The fixed half of an injection mould is built into this plate. Datum: centre of its parting-side face, z away from the parting.

- Cavity insert 95 x 210 x 57, x -35 to 60, standing 1 proud; M8 screws from above at (±22, ±93).
- Locking block and shim, 22 high, 150 long, back at x -83: pushes towards -x with 38 kN at z 9; M6 screws from above at (-76, ±60). Between it and the insert a 190 wide slide rises to z 19.
- Guide bushes 30 x 79, heads 35 x 8, at (±76, ±127), but one at (74, 127).
- 12 mm pins at 15 degrees, running towards -x as they near the parting, heads 17 x 12, leaving the top at (-37.7, ±61).
- Centre: 69.9 mm spigot entering 6; below it a sprue bush, collar 38 x 10, shank 20.
- Lock sockets 25 x 16 at (0, ±128), each held by an M5 screw from the parting side.
- Top plate 250 wide, 25 ledges kept free: M12 at x ±80, y 0 and ±90.
- Water to the insert at (-22, ±30); G1/4 couplings inside x -100.
- M16 eye at the -y end; M8 strap screw at (100, 0), z 24.
- 20 a year.

The plate only frames and backs harder pieces, so C45 will do, milled and ground to 200 x 300 x 80 mm. The insert's pocket is 56 mm deep, which leaves the insert 1 mm proud and 24 mm of steel behind it. The water channels run through that steel, from couplings in recesses 23 mm deep.

The locking block needs a wall, not just screws. Behind its pocket 17 mm remains. With the load 13 mm from the pocket floor, bending is 38,000 x 13 / (150 x 17² / 6) = 68 MPa.

Pocket corners have a 10.5 mm radius, so a stout cutter reaches the floor. Shallow channels in the top face let air out of the guide bushes as the pillars enter. Slots across the corners take a pry bar.

The model, in CadQuery:

```python
"""Cavity plate."""

from math import radians, tan
import cadquery as cq

METRIC = {5: (0.8, 4.2, 5.5, 10), 6: (1, 5, 6.6, 11), 8: (1.25, 6.8, 9, 14), 12: (1.75, 10.2, 13.5, 20), 16: (2, 14, 17.5, 26)}
SINK = {5: 5.5, 6: 7, 8: 9, 12: 13}  # counterbore depths
THREAD = {5: 9, 6: 11, 8: 14, 12: 22}  # blind thread depths
EYE_THREAD = {6: 14.5, 16: 31}  # for eye bolts with shanks of 13 and 27
WIDTH, LENGTH, PLATE_T, PLATE_GAP = 200, 300, 80, 1
CLAMP_T = 25
SPACER_H = 120
PRY, PRY_DEPTH = 20, 5  # straight across the corners, clear of the guides
MAIN_X, MAIN_YS = 80, (-90, 0, 90)
STRAP_PITCH = 50
PILLAR_X = 76
PILLAR_Y = 127
PILLAR_OFFSET = 2
BUSH_D = 30
BUSH_HEAD = 35
HEAD_H = 8
AIRWAY_W, AIRWAY_DEPTH = 10, 1
LOCK_D = 25
LOCK_H = 16
RING_SUNK = 5
SPIGOT_D = 70
SPIGOT_L = 26
SPRUE_COLLAR, SPRUE_COLLAR_H, SPRUE_SHANK = 38, 10, 20  # sunk in the cavity plate, for a short sprue
INSERT_W, INSERT_L, INSERT_X, INSERT_R, POCKET_R = 95, 210, 12.5, 11, 10.5
CAVITY_T = 57
SLIDE_RISE = 20
CAM_ANGLE = 15
RELIEF = 0.5
CAM_D = 12
CAM_HEAD = 17
CAM_HEAD_H = 12
CAM_X = -54
CAM_Y = 61
HEEL_BACK = -83
HEEL_H = 20
HEEL_SCREWS = [(7, -60), (7, 60)]
SHIM_T = 2
PORT_D = 13.157
PORT_DRILL = 11.8
PORT_DEPTH = 13
RECESS_D, RECESS_DEPTH, RECESS_CHAMFER = 25, 23, 1
CAVITY_PORT_Y = 30
CAVITY_PORT_Z = 65
WATER_D = 7
PORT_MOUTH = (14, 2)
LOOP_IN = -22
SEAL_D, SEAL_DEPTH = 16, 1.6  # for O-rings 12 x 2
EYE_M = 16


def corners(x, y):
    return [(-x, -y), (x, -y), (x, y), (-x, y)]


def pair(x, y):
    return [(x, -y), (x, y)]


def span(left, right, length):
    return ((left + right) / 2, 0), right - left, length, POCKET_R


MAIN_SCREWS = [(side * MAIN_X, side * y) for side in (-1, 1) for y in MAIN_YS]
PILLARS = [(x - PILLAR_OFFSET * (x > 0 and y > 0), y) for x, y in corners(PILLAR_X, PILLAR_Y)]
INSERT_SCREWS = corners(22, 93)
LOCKS = pair(0, 128)
CENTRE = [(0, 0)]
Z_CORE = CLAMP_T + SPACER_H
Z_PARTING = Z_CORE + PLATE_T
Z_CAVITY = Z_PARTING + PLATE_GAP
Z_TOP = Z_CAVITY + PLATE_T
Z_RING = Z_TOP + CLAMP_T - RING_SUNK
SPRUE_L = Z_RING - SPIGOT_L - Z_PARTING
SPRUE_SUNK = Z_TOP - Z_PARTING - SPRUE_L
FRONT, FAR = INSERT_X - INSERT_W / 2, INSERT_X + INSERT_W / 2  # the inserts' sides; the slide shuts on the first
HEEL_PLACES = [(HEEL_BACK + u, v) for u, v in HEEL_SCREWS]
CAM_DROP = Z_TOP - Z_PARTING - SLIDE_RISE
CAM_TOPS = pair(CAM_X + CAM_DROP * tan(radians(CAM_ANGLE)), CAM_Y)
STRAP_LOCKED = (WIDTH / 2, 0, STRAP_PITCH / 2 - PLATE_GAP)
INSERT_POCKET = span(FRONT, FAR, INSERT_L)
HEEL_POCKET = span(HEEL_BACK, FRONT + 2 * INSERT_R, INSERT_L)
UP = (0, 0, 1)
DOWN = (0, 0, -1)
RIGHT = (1, 0, 0)
LEFT = (-1, 0, 0)
BACK = (0, 1, 0)


def at(z, points):
    return [(x, y, z) for x, y in points]


CAVITY_PORTS = at(CAVITY_PORT_Z, pair(-WIDTH / 2, CAVITY_PORT_Y))


def holes(body, mouths, way, *steps):
    """Stepped holes; each step is a diameter and its depth from the mouth."""
    for mouth in mouths:
        for d, depth in steps:
            body = body.cut(cq.Solid.makeCylinder(d / 2, depth, cq.Vector(mouth), cq.Vector(way)))
    return body


def drill_depth(m, depths=THREAD):
    return depths[m] + 2 * METRIC[m][0]


def tapped(body, mouths, way, m, depths=THREAD):
    return holes(body, mouths, way, (m, depths[m]), (METRIC[m][1], drill_depth(m, depths)))


def counterbored(body, mouths, way, m, through):
    return holes(body, mouths, way, (METRIC[m][2], through), (METRIC[m][3], SINK[m]))


def chamfered(body, mouths, way, d, depth, size):
    body = holes(body, mouths, way, (d, depth))
    for mouth in mouths:
        body = body.cut(cq.Solid.makeCone(d / 2 + size, d / 2, size, cq.Vector(mouth), cq.Vector(way)))
    return body


def ports(body, mouths, reach, recess):
    body = holes(body, mouths, RIGHT, (PORT_MOUTH[0], recess + PORT_MOUTH[1]), (PORT_D, recess + PORT_DEPTH),
                 (PORT_DRILL, recess + PORT_DEPTH + 3), (WATER_D, reach + WATER_D / 2))
    return chamfered(body, mouths, RIGHT, RECESS_D, recess, RECESS_CHAMFER)


def prism(centre, width, length, radius, height):
    return cq.Workplane("XY").moveTo(*centre).rect(width, length).extrude(height).edges("|Z").fillet(radius)


floor = CAVITY_T - PLATE_GAP
top = cq.Workplane("XY", origin=(0, 0, PLATE_T))

plate = cq.Workplane("XY").box(WIDTH, LENGTH, PLATE_T, centered=(True, True, False))
plate = plate.cut(prism(*INSERT_POCKET, floor))
plate = plate.cut(prism(*HEEL_POCKET, HEEL_H + SHIM_T))
plate = plate.cut(top.pushPoints(corners(WIDTH / 2, LENGTH / 2)).polygon(4, 2 * PRY).extrude(-PRY_DEPTH))
plate = plate.cut(
    top.pushPoints([(x, y * LENGTH / 2 / PILLAR_Y) for x, y in PILLARS])  # airways from the bushes
    .rect(AIRWAY_W, LENGTH - 2 * PILLAR_Y)
    .extrude(-AIRWAY_DEPTH)
)
plate = holes(plate, at(PLATE_T, PILLARS), DOWN, (BUSH_D, PLATE_T), (BUSH_HEAD + 1, HEAD_H))
plate = holes(plate, at(PLATE_T, CENTRE), DOWN, (SPIGOT_D, SPRUE_SUNK + RELIEF),
              (SPRUE_COLLAR + 1, SPRUE_SUNK + SPRUE_COLLAR_H), (SPRUE_SHANK + 1, PLATE_T))
plate = holes(plate, at(0, LOCKS), UP, (LOCK_D, LOCK_H))
plate = tapped(plate, at(LOCK_H, LOCKS), UP, 5)
plate = tapped(plate, [STRAP_LOCKED], LEFT, 8)
plate = tapped(plate, at(PLATE_T, MAIN_SCREWS), DOWN, 12)
plate = counterbored(plate, at(PLATE_T, INSERT_SCREWS), DOWN, 8, PLATE_T)
plate = counterbored(plate, at(PLATE_T, HEEL_PLACES), DOWN, 6, PLATE_T)
for cam_top in at(PLATE_T, CAM_TOPS):
    cam = cq.Workplane(cq.Plane(cq.Location(cam_top, (0, CAM_ANGLE, 0))))
    plate = plate.cut(cam.circle(CAM_D / 2).extrude(-PLATE_T))
    # the head's bore runs on above the plate, to clear the slanted mouth
    plate = plate.cut(cam.workplane(offset=-CAM_HEAD_H).circle((CAM_HEAD + 1) / 2).extrude(2 * CAM_HEAD_H))
plate = ports(plate, CAVITY_PORTS, WIDTH / 2 + LOOP_IN, RECESS_DEPTH)
plate = holes(plate, at(floor, pair(LOOP_IN, CAVITY_PORT_Y)), UP,
              (WATER_D, CAVITY_PORT_Z - floor + WATER_D / 2), (SEAL_D, SEAL_DEPTH))
plate = tapped(plate, [(0, -LENGTH / 2, PLATE_T / 2)], BACK, EYE_M, EYE_THREAD)

result = plate
```
